This is the tilting body of a dividing head. It carries the spindle and its worm drive in oil. 400 a year.

Datum: where spindle and tilt axes cross; x toward the chuck, y up, z toward the operator.

- Cradles: 180 mm bores, z 78 to 110 at both ends, with facing shoulders at z ±78 that locate the body. A gear cover centres on the front trunnion beyond z 110; its gears start at z 124.
- Bearing cups: 110 mm, seated at x 56.25; 68 mm, seated at x -60. A 72 x 8 mm seal lies behind.
- Worm wheel: 86.2 mm, at the datum, enters from the chuck side.
- Worm sleeve: 49.96 mm, along z at x 4.9, y -54.9.
- Clamp screws: M12, from both ends at x 33.5, y 36.
- Crank pilot: 16 mm, on the tilt axis.
- Tilt stop: 8 mm pin in the strap that closes the rear cradle, reaching radius 86 at z -94, fixed 145 degrees round from x, for -5 to 95 degrees. A vernier reads the tilt at that angle, beside z 78.
- Direct indexing: 8 mm pin, along x at y 8.1, z -61.5, out through the chuck end. A 16 mm knob works it from the rear at x 66, y 8.1, and an M6 screw at x 66, y -9.4 keeps the knob in.
- Worm lever: on the sleeve's rear end, against the rear face, where it shuts in a 50 x 2.5 mm O-ring. An M8 screw clamps it at x -14.1, y -22. Its stop block takes two M5 screws, at x 43.3, y -64.6 and x 60.5, y -54.4.
- Dial pointer: 22 mm wide, held by an M4 screw at x 83.5, z 0 on a flat at y 68, at the chuck end.
- Oil: M12 x 1.5 filler plug on top; 8 mm oilers in the rear face at x 78, y -24 and x -79, y 0; an 8 mm way to the gear cover at x -24, y -75.

Work of 100 kg hangs 300 mm out.

A closed oil chamber with bores on two crossing axes calls for a cored casting. Grey iron is stiff, and it bores and turns well. The mould parts on the plane that holds both axes. The core is carried through the two spindle openings, so it needs no other holes.

The chamber is about 98 mm along the spindle and 152 mm across, inside a 198 mm drum. That leaves 15 mm of wall above and below.

The trunnions are turned to 179.92 mm. Inside each, a 205 mm band ends at z ±77.96, so the bands' outer faces locate the body with 0.04 mm at each shoulder. The cup seats are 0.02 mm under size for a light press. Inside the front seat a 98 mm bore lets the wheel through. Seals and cups enter at 30 degree mouths.

A groove 6 mm deep in the rear trunnion takes the stop pin, and its two ends set the tilt range. Degree lines are cut in the front band.

The part in FreeCAD (millimetres):

```python
"""Housing."""

import FreeCAD as App
import Part
from FreeCAD import Vector
from math import cos, degrees, radians, sin, tan

PITCH = {3: 0.5, 4: 0.7, 5: 0.8, 6: 1, 8: 1.25, 10: 1.5, 12: 1.75, 16: 2}  # ISO metric coarse
DRILL_POINT, STOCK, DRAFT = 118, 3, 1.2
RUN = 0.04  # running play, taken off the shaft
TIGHT = 0.02
LEAD_IN, LEAD_ANGLE = 1.5, 30  # at the mouths that seals and bearing cups enter


def pos(x, y, z=0):
    return App.Placement(Vector(x, y, z), App.Rotation())


def rot(axis, angle):
    return App.Placement(Vector(), App.Rotation(axis, angle))


def placed(shape, at):
    return shape.transformed(at.toMatrix())


def polar(r, angle):
    return r * cos(radians(angle)), r * sin(radians(angle))


def radial(r, angle, z):
    """A place on a round face: its z points out, its x along the axis."""
    return rot(Vector(0, 0, 1), angle) * pos(r, 0, z) * rot(Vector(0, 1, 0), 90)


def steps(z, *lengths, edge=0.5):
    """A turned outline (diameter, z) from lengths (diameter, up to z, [chamfer]); free corners are chamfered."""
    points = []
    sizes = [None, *(length[0] for length in lengths), None]
    for before, (d, end, *own), after in zip(sizes, lengths, sizes[2:]):
        most = own[0] if own else edge
        a, b = (most if other is None else max(min(most, (d - other) / 2), 0) for other in (before, after))
        points += [(d - 2 * a, z), (d, z + a), (d, end - b), (d - 2 * b, end)]
        z = end
    return list(dict.fromkeys((round(d, 4), round(z, 4)) for d, z in points))


def grooved(outline, *grooves):
    """The outline with square grooves (root diameter, from z, width)."""
    for root, z, width in grooves:
        k = sum(point[1] < z for point in outline)
        d = outline[k][0]
        outline = [*outline[:k], (d, z), (root, z), (root, z + width), (d, z + width), *outline[k:]]
    return outline


def lead_in(d):
    """The cone that opens a bore d, whose mouth is at z = 0."""
    return Part.makeCone(d / 2, d / 2 + LEAD_IN * tan(radians(LEAD_ANGLE)), LEAD_IN, Vector(0, 0, -LEAD_IN))


TILT = (-5, 95)
SPINDLE_AXIS = rot(Vector(0, 1, 0), 90)
FLIP = rot(Vector(1, 0, 0), 180)
CRADLE_D = 180
SHOULDER = 78
STRAP_Y = 94
POINTER, POINTER_CORNER = (16, 22, 4), 4
POINTER_SEAT = (2 * POINTER[0], POINTER[1] + 0.1, POINTER_CORNER - 0.5)
READ_ANGLE = 145  # where the tilt is read and stopped
CENTRES = 54
THROW, THROW_ANGLE, SLEEVE_ANGLE = 5, 35, 135
RELEASE = 90
SLEEVE_AT = pos(0, -CENTRES) * rot(Vector(0, 0, 1), SLEEVE_ANGLE) * pos(*polar(-THROW, THROW_ANGLE))
DRUM_D, BAND_D, BAND_Z, BOSS_D, NOSE_FACE = 198, 205, 59, 140, 93
FRONT, BACK, TAIL_FACE = 118, -112, -91
CHAMBER_R, CHAMBER_Z, CHAMBER_X = 84, 76, (-50, 48)
COVER_RING = (176, 112.4, 3.2)
TRUNNION_D = CRADLE_D - 2 * RUN
HOUSING = grooved(steps(BACK, (TRUNNION_D, RUN - SHOULDER, 1), (BAND_D, SHOULDER - RUN), (TRUNNION_D, FRONT, 1)), COVER_RING)
TILT_TICK_R, TILT_TICKS = 0.3, [(READ_ANGLE - k, 4 + 2 * (k % 5 == 0) + 2 * (k % 10 == 0)) for k in range(-10, 116)]
POINTER_AT = pos(NOSE_FACE + 0.5 - POINTER[0] / 2, 68, 0) * rot(Vector(1, 0, 0), -90)
FRONT_CUP, REAR_CUP, SLEEVE_D, CLAMP_AT = 56.25, -60, 50, (33.5, 36)
SPINDLE_BORES = [(98, NOSE_FACE, 40), (110 - TIGHT, NOSE_FACE, FRONT_CUP),  # M7 seat of bearing 30212
                 (60, TAIL_FACE, -40), (68 - TIGHT, TAIL_FACE, REAR_CUP), (72 - TIGHT, TAIL_FACE, TAIL_FACE + 8)]  # and of bearing 32008 and its seal
DIRECT_R = 62
DIRECT_ANGLE = 7.5
DIRECT_X = 66
DIRECT_BACK, DIRECT_UP = polar(DIRECT_R, DIRECT_ANGLE)
KNOB_AT, KEEPER_OFFSET = pos(DIRECT_X, DIRECT_UP, BACK) * FLIP, 17.5
SLEEVE_RING, GLAND_D = (SLEEVE_D, BACK + 0.5, 3), 54  # the O-ring goes in from behind, and the lever shuts it in
MOUTHS = [(SPINDLE_BORES[1][0], SPINDLE_AXIS * pos(0, 0, NOSE_FACE)), (SPINDLE_BORES[4][0], SPINDLE_AXIS * pos(0, 0, TAIL_FACE) * FLIP),
          (SPINDLE_BORES[3][0], SPINDLE_AXIS * pos(0, 0, SPINDLE_BORES[4][2]) * FLIP), (GLAND_D, SLEEVE_AT * pos(0, 0, BACK) * FLIP), (16, KNOB_AT * pos(0, 0, -3))]
LEVER_SLOT_R, LEVER_SLOT_ANGLE, LEVER_SLOT_W, LEVER_RIM = 38, -15, 9, 12
SLOT_START = LEVER_SLOT_ANGLE - RELEASE + degrees((LEVER_SLOT_W - 8) / 2 / LEVER_SLOT_R)
STOP_BLOCK_PITCH = 20
MESH_REACH = 16
STOP_BLOCK_AT = SLEEVE_AT * rot(Vector(0, 0, 1), SLOT_START) * pos(LEVER_SLOT_R, -LEVER_RIM - MESH_REACH, BACK) * FLIP
GROOVE_R, GROOVE_W = 84, 8.2  # the ends of this groove stop the tilt; rear strap and cradle cover it
# Holes: places, diameter, depth, kind, counterbore, pitch if not coarse
GROOVE_ENDS = ([radial(CRADLE_D / 2, READ_ANGLE - tilt, -STRAP_Y) for tilt in TILT], GROOVE_W, CRADLE_D / 2 - GROOVE_R + 1)
OILERS = [pos(78, -24, BACK) * FLIP, pos(-79, 0, BACK) * FLIP]  # each feeds the pool between a spindle bearing and its seal
HOUSING_HOLES = {
    "crank pilot": ([pos(0, 0, FRONT)], 16, 24, "ream"),
    "oil way": ([pos(-24, -75, FRONT)], 8, 50),
    "filler": ([radial(DRUM_D / 2, 90, 0)], 12, 19, "tap", (), 1.5),  # for a plug DIN 906; with that out, it takes a fine-thread lifting eye
    "oiler": (OILERS, 8, 10, "ream"),
    "bearing feed": (OILERS, 6, 80),
    "pointer": ([POINTER_AT * pos(-2, 0, 0)], 4, 7.5, "tap"),
    "clamp": ([pos(*CLAMP_AT, BACK) * FLIP], 12, 40, "tap"),
    "anvil": ([pos(*CLAMP_AT, FRONT)], 12, 46, "tap", (13, 18)),
    "direct knob": ([KNOB_AT], 16, 49, "ream", (26.5, 3)),
    "direct pin": ([SPINDLE_AXIS * pos(DIRECT_BACK, DIRECT_UP, NOSE_FACE)], 8, 38, "ream"),
    "knob keeper": ([KNOB_AT * pos(0, KEEPER_OFFSET)], 6, 13, "tap"),
    "stop block": ([STOP_BLOCK_AT * pos(x, 0) for x in (STOP_BLOCK_PITCH / 2, -STOP_BLOCK_PITCH / 2)], 5, 14, "tap"),
    "lever clamp": ([SLEEVE_AT * pos(*polar(LEVER_SLOT_R, LEVER_SLOT_ANGLE), BACK) * FLIP], 8, 17, "tap")}


def turned(outline, arc=360):
    """Revolves a closed outline (diameter, z) about z."""
    points = [Vector(d / 2, 0, z) for d, z in dict.fromkeys(outline)]
    section = Part.Face(Part.makePolygon([*points, points[0]]))
    return section.revolve(Vector(0, 0, 0), Vector(0, 0, 1), arc)


def rod(d, z0, z1, at=App.Placement()):
    return placed(Part.makeCylinder(d / 2, abs(z1 - z0), Vector(0, 0, min(z0, z1))), at)


def drill(places, d, depth, kind="drill", counterbore=(), fine=0):
    """Tools for like holes: each place lies on the face, its z pointing out."""
    pilot_d, pilot_depth = d, depth
    if kind == "tap":
        pitch = fine or PITCH[d]
        pilot_d, pilot_depth = round(d - pitch, 1), depth + 3 * pitch
    elif kind == "ream":
        pilot_d, pilot_depth = d - 0.2, depth + 1
    point = pilot_d / 2 / tan(radians(DRILL_POINT / 2))
    outline = [(0, -pilot_depth - point), (pilot_d, -pilot_depth), (pilot_d, -depth), (d, -depth)]
    if counterbore:
        outline += [(d, -counterbore[1]), (counterbore[0], -counterbore[1])]
    tool = turned([*outline, (outline[-1][0], 0.1), (0, 0.1)])
    return [placed(tool, place) for place in places]


def scale_lines(r, ticks, z, line_r):
    """Round-bottomed lines (angle, length) that run down from z, in a round face of radius r."""
    return [Part.makeCylinder(line_r, length, Vector(*polar(r + line_r / 3, angle), z - length)) for angle, length in ticks]


def both_halves(half):
    """Joins a half that stands on the parting plane y = 0 to its mirror image."""
    return half.fuse(half.mirror(Vector(0, 0, 0), Vector(0, 1, 0)))


def drafted_half(x, z, reach=130):
    """A block on the ranges x and z of the parting plane y = 0, with draft towards +y."""
    inset = reach * tan(radians(DRAFT))
    return Part.makeWedge(x[0], 0, z[0], z[0] + inset, x[0] + inset,
                          x[1], reach, z[1], z[1] - inset, x[1] - inset)


def pointer_seat(at, depth):
    length, width, corner = POINTER_SEAT
    seat = Part.makeBox(length, width, depth, Vector((POINTER[0] - length) / 2, -width / 2, 0))
    seat = seat.makeFillet(corner, [e for e in seat.Edges if abs(e.CenterOfMass.z - depth / 2) < 0.01])
    return placed(seat, at)


def housing_casting():
    """The outside as cast."""
    boss = Part.makeCone((BOSS_D + 3) / 2, (BOSS_D - 1) / 2, 115 - 30, Vector(0, 0, 30))
    casting = rod(DRUM_D, -100, 100).fuse(placed(boss, SPINDLE_AXIS))
    # where the boss meets the drum
    casting = casting.makeFillet(6, [e for e in casting.Edges if isinstance(e.Curve, Part.BSplineCurve)])
    casting = casting.common(Part.makeBox(300, 300, 2 * BAND_Z, Vector(-150, -150, -BAND_Z)))
    end = turned([(0, BAND_Z - 4), (DRUM_D - 4, BAND_Z - 4), (BAND_D + 2 * STOCK, BAND_Z + 2), (BAND_D + 2 * STOCK, SHOULDER + 2),
                  (CRADLE_D + 2 * STOCK, SHOULDER + 6), (CRADLE_D + 2 * STOCK, 130), (0, 130)])
    casting = casting.multiFuse([end, placed(end, FLIP)]).removeSplitter()
    return casting.common(both_halves(drafted_half((TAIL_FACE - 4, NOSE_FACE + 4), (BACK - 5, FRONT + 5))))


def housing_core():
    half = rod(2 * CHAMBER_R, -CHAMBER_R, CHAMBER_R).common(drafted_half(CHAMBER_X, (-CHAMBER_Z, CHAMBER_Z)))
    # all edges but those in the parting plane
    half = half.makeFillet(5, [e for e in half.Edges if e.CenterOfMass.y > 1])
    return both_halves(half).multiFuse([rod(SPINDLE_BORES[0][0] - 2 * STOCK, 30, NOSE_FACE + 40, SPINDLE_AXIS),
                                        rod(SPINDLE_BORES[2][0] - 2 * STOCK, TAIL_FACE - 40, -30, SPINDLE_AXIS)])


housing = housing_casting().cut(housing_core())
for end in ([p for p in HOUSING if p[1] < 0] + [(BAND_D, 1 - BAND_Z)], [(BAND_D, BAND_Z - 1)] + [p for p in HOUSING if p[1] > 0]):
    housing = housing.cut(turned([(240, end[0][1]), *end, (240, end[-1][1])]))
housing = housing.common(Part.makeBox(NOSE_FACE - TAIL_FACE, 300, FRONT - BACK, Vector(TAIL_FACE, -150, BACK)))
for bore in SPINDLE_BORES:
    housing = housing.cut(rod(*bore, SPINDLE_AXIS))
housing = housing.cut(rod(SLEEVE_D, BACK, FRONT, SLEEVE_AT))
housing = housing.cut(rod(GLAND_D, BACK, sum(SLEEVE_RING[1:]), SLEEVE_AT))
low, high = -STRAP_Y - (GROOVE_W + 0.4) / 2, -STRAP_Y + (GROOVE_W + 0.4) / 2
inner, outer = 2 * GROOVE_R, 2 * (CRADLE_D - GROOVE_R)
groove = turned([(inner, low), (outer, low), (outer, high), (inner, high)], TILT[1] - TILT[0])
housing = housing.cut(placed(groove, rot(Vector(0, 0, 1), READ_ANGLE - TILT[1])))
housing = housing.cut(pointer_seat(POINTER_AT, 15))
housing = housing.cut([tool for holes in (GROOVE_ENDS, *HOUSING_HOLES.values()) for tool in drill(*holes)])
housing = housing.cut([placed(lead_in(d), at) for d, at in MOUTHS])
housing = housing.cut(scale_lines(BAND_D / 2, TILT_TICKS, SHOULDER, TILT_TICK_R))

result = housing
Part.show(result)
```
